In the knee of a trial prosthetic leg, a sprung steel piston pushes on the knee link to swing the shank forward, and this part passes the push on with little friction. It turns on a fixed, hardened 6 mm pin that stands 14.5 mm out of the link's side face; a parallel cheek, 15.7 mm from that face, is all that keeps it on the pin. The pin's axis is 16 mm from the knee axle, whose eye on the link has a radius of 10 mm, and the piston's flat top follows wherever the part's surface lies. The force is 275 to 410 N, the link swings 46° to and fro at each full bend, grease is present, and ten are made a year.

The part rolls on a steel piston and slides on a hardened steel pin, slowly and with some grease. Phosphor bronze runs well on both, so no separate bush is needed.

It is a plain ring, reamed, turned and parted off in one chucking, which keeps bore and outside true to each other. The bore is 6.05 mm, a running fit on the pin. The outside is 10 mm: its surface then clears the link's eye by 16 − 10 − 5 = 1 mm, and the wall is still almost 2 mm.

The length is 15.1 mm, which leaves 0.3 mm at each end between link and cheek. It can't leave the pin, so it needs no clip. The pin reaches 14.2 mm into it, so at 410 N the pressure is 410 / (6 × 14.2) = 4.8 MPa, low for bronze.

The part in FreeCAD (millimetres):

```python
"""Assist roller."""

import FreeCAD as App
import Part
from FreeCAD import Vector

FORK_W = 26.4
ROLLER_D = 10
ROLLER_PIN_D = 6
ROLLER_PLAY = 0.05
ROLLER_FLOAT = 0.3
TAIL_Y = 2.5
ROLLER_L = FORK_W / 2 + TAIL_Y - 2 * ROLLER_FLOAT
bore_d = ROLLER_PIN_D + ROLLER_PLAY
outside_d = ROLLER_D
height = ROLLER_L

outside = Part.makeCylinder(outside_d / 2, height)
bore = Part.makeCylinder(bore_d / 2, height + 2, Vector(0, 0, -1))

result = outside.cut(bore)
Part.show(result)
```
